The rear shell of a camera ball closes it and carries off its heat: 9 W from three cameras. Datum is the ball's centre, y rearward.

- Front shell: a sphere of 63 mm radius with flats at x ±50, ending at y 26. The rear shell continues that shape. On the front's rim lie a foam gasket, 1.1 to 3.8 mm in from the edge, and inside it a lip, 3.9 mm in, standing 2 mm proud.
- Camera bench: aluminium, rear face at y 26. Two screws of 2.9 mm at x 0, z ±45.5 pass through the bench into the front shell. Under each head lies a nylon washer, 7 mm across and 0.5 mm thick.
- Circuit board and leads: within 32 mm of the axis, back to y 49; where they pass the bench, the leads reach 38 mm from the axis.
- Fork: the ball tilts inside it; inner radius 64, cheeks at x ±51.

Rain from all sides, rotor wash over the outside. 200 a year.

It has to conduct, so it is metal: A356, investment cast, which gives the thin domed shell without milling it from a block. The holes are drilled, and the outside is painted. As cast, the rim's inside, 107 mm across, can be 0.5 mm out, more than its 0.4 mm of play across the front's lip. So the foundry leaves 0.5 mm on the rim and the boss ends, and these are milled to size, the rim's inside 2.5 mm deep with a 1.5 mm cutter, which passes the bosses.

The dome's wall is 2 mm. The flats and the rim are 3.7 mm thick, which gives the gasket its land, and the rim slips over the front's lip with 0.2 mm to spare, which centres it. The outside keeps 1 mm clear of the fork.

Two bosses, 13 mm across, end flush with the rim and are screwed down on the bench. They are the path for the heat. The dome has about 0.014 m² outside, of which the fork's cheeks and its 26 mm wide band cover some 0.004; at 30 W/m²K in the rotor wash on the other 0.010, 9 W warms it by about 30 K.

The screws sit in 7.6 mm wells, on 2.5 mm of metal, so their heads do not touch the fork and short screws reach the front shell. The nylon washers keep rain out of the screw holes, which lead into the ball.

CAD program (build123d, mm):

```python
"""Ball back. The cameras' heat sink: its two bosses are screwed down on the bench, and the rotor wash cools it."""

import math
from build123d import *

def sin(angle):
    return math.sin(math.radians(angle))


def cos(angle):
    return math.cos(math.radians(angle))


def ring(radius, count, first=0):
    return [(radius * cos(first + 360 * k / count), radius * sin(first + 360 * k / count)) for k in range(count)]


BALL_R = 63
BALL_WALL = 2
BALL_HALF = 50
BALL_SPLIT = 26
BACK_SCREWS = ring(45.5, 2, 90)
CUT = Mode.SUBTRACT


def rods(points, diameter, z0, z1, plane=Plane.XY):
    """Cylinders square to a plane, for bosses and holes."""
    with BuildPart() as part:
        with BuildSketch(plane.offset(z0)):
            with Locations(*points):
                Circle(diameter / 2)
        extrude(amount=z1 - z0)
    return part.part


def ball_zone(radius, half, edge=0):
    """A sphere with a flat on either side."""
    with BuildPart() as part:
        with BuildSketch(Plane.XZ) as profile:
            Circle(radius)
            Rectangle(2 * half, radius + 1, align=(Align.CENTER, Align.MAX), mode=Mode.INTERSECT)
            if edge:
                fillet([v for v in profile.vertices() if v.Y < -1], edge)
        revolve(axis=Axis.X)
    return part.part


REARWARD = Plane((0, 0, 0), (1, 0, 0), (0, 1, 0))


def ball_rim(inset, y0, y1):
    """The outline of the ball's split, made smaller by inset."""
    with BuildPart() as part:
        with BuildSketch(REARWARD.offset(y0)):
            Circle(math.sqrt(BALL_R ** 2 - BALL_SPLIT ** 2) - inset)
            Rectangle(2 * (BALL_HALF - inset), 2 * BALL_R, mode=Mode.INTERSECT)
        extrude(amount=y1 - y0)
    return part.part


def ball_back_casting():
    with BuildPart() as room:
        add(ball_zone(BALL_R - BALL_WALL, BALL_HALF - BALL_WALL))
        add(ball_rim(3.7, 0, BALL_R), mode=Mode.INTERSECT)
        add(rods(BACK_SCREWS, 13, 0, BALL_R, REARWARD), mode=CUT)
    with BuildPart() as part:
        add(ball_zone(BALL_R, BALL_HALF))
        add([room.part, rods(BACK_SCREWS, 7.6, BALL_SPLIT + 2.5, BALL_R, REARWARD)], mode=CUT)
        split(bisect_by=REARWARD.offset(BALL_SPLIT), keep=Keep.TOP)
    return part.part


with BuildPart() as part:
    add(ball_back_casting())
    add(rods(BACK_SCREWS, 3.2, 0, BALL_R, REARWARD), mode=CUT)

result = part.part
```
